This panel covers an opening in the roof of a small toy robot, and must stay on when a child leans on it with 100 N or pulls at its edge. It lies on a flat seat 43.6 mm long, on a roof about 40 mm wide in front and 38 mm at the rear; centred in the seat is an opening 33.8 mm long and 10.2 mm wide, and 1.3 mm is allowed below the seat for the roof's thickness. The body's two halves meet along the middle of this opening and close sideways, one after the other, so the panel can be put into the first half before the second arrives; 40,000 are needed a year.

The panel has to resist a hand from above and a pull at its edge, without a screw in the roof. It is moulded in ABS, 43.4 mm long, and tapers from 37 to 34.4 mm in width. The top is crowned, 2.1 mm thick in the middle.

The plate spans only the 10.2 mm opening. Even as a line load along its middle, 100 N gives 100 × 10.2 / 4 = 255 N mm on about 25 mm³, or 10 MPa.

Two hooks, 10 mm wide, reach through the opening and catch 1.3 mm below the seat with lips of 1.6 mm. They needn't flex, because the body halves close round them, so they can be a stiff 1.2 mm thick.

Each lip would be an undercut in the mould. A slot lies right above it, so a blade from the cavity side, 2.6 × 21 mm at its tip, reaches through and forms the catch without a slide. On straight faces the blade would rub along up to 3.4 mm at every shot, so the slots and the hooks' outer faces open upward by 3°, or 0.18 mm from catch to top, where the slots measure 3 × 21.3 mm. At the catch the hooks' outer faces stay 0.1 mm short of the opening's ends. The hooks' ends have 1° toward their tips.

CAD program (CadQuery, mm):

```python
"""Roof panel."""

import math
import cadquery as cq

DRAFT = 1
BLADE_DRAFT = 3  # on the blade that forms each slot and catch
PANEL_R = 200
PANEL_L, PANEL_FRONT_W, PANEL_REAR_W, PANEL_T = 43.4, 37, 34.4, 2.1
SLOT_L, SLOT_W, SLOT_X = 21, 2.6, 18.1
HOOK_W, HOOK_T, HOOK_DROP, HOOK_REACH = 10, 1.2, 1.3, 1.6


def rise(height, angle):
    return abs(height) * math.tan(math.radians(angle))


def drafted(length, width, z0, z1, draft=DRAFT):
    """A rectangle at z0, drawn to z1 with draft."""
    by = 2 * rise(z1 - z0, draft)
    return (
        cq.Workplane("XY", origin=(0, 0, z0))
        .rect(length, width)
        .workplane(offset=z1 - z0)
        .rect(length - by, width - by)
        .loft(ruled=True)
    )


HATCH = SLOT_X - SLOT_W / 2  # from the middle to each hook's outer face at the catch, 0.1 short of the opening's end

low = -HOOK_DROP - HOOK_T

# a hook under each slot catches below the roof; the blade's room is cut from it last
hooks = (
    cq.Workplane("XZ")
    .polyline([
        (HATCH - HOOK_T - 0.1, 0.4),
        (HATCH - HOOK_T, low),
        (HATCH + HOOK_REACH - 0.02, low),
        (HATCH + HOOK_REACH, -HOOK_DROP - 0.3),
        (HATCH + HOOK_REACH - 0.4, -HOOK_DROP),
        (HATCH + HOOK_REACH - 0.4, 0.4),
    ])
    .close()
    .extrude(HOOK_W, both=True)
    .mirror("YZ", union=True)
    .intersect(drafted(PANEL_L, HOOK_W, 0.4, low))  # the hooks' ends
)

roof = (
    cq.Workplane("XY")
    .polyline([
        (-PANEL_L / 2, -PANEL_FRONT_W / 2),
        (PANEL_L / 2, -PANEL_REAR_W / 2),
        (PANEL_L / 2, PANEL_REAR_W / 2),
        (-PANEL_L / 2, PANEL_FRONT_W / 2),
    ])
    .close()
    .extrude(PANEL_T + 1, taper=2)
)

crown = (
    cq.Workplane("YZ", origin=(0, 0, PANEL_T - PANEL_R))
    .circle(PANEL_R)
    .extrude(PANEL_L, both=True)
)

panel = roof.intersect(crown).union(hooks)

# the blade's room, from the catch up through the slot
blade = drafted(SLOT_W, SLOT_L, -HOOK_DROP, PANEL_T + 1, -BLADE_DRAFT)
for x in (-SLOT_X, SLOT_X):
    panel = panel.cut(blade.translate((x, 0, 0)))

result = panel
```
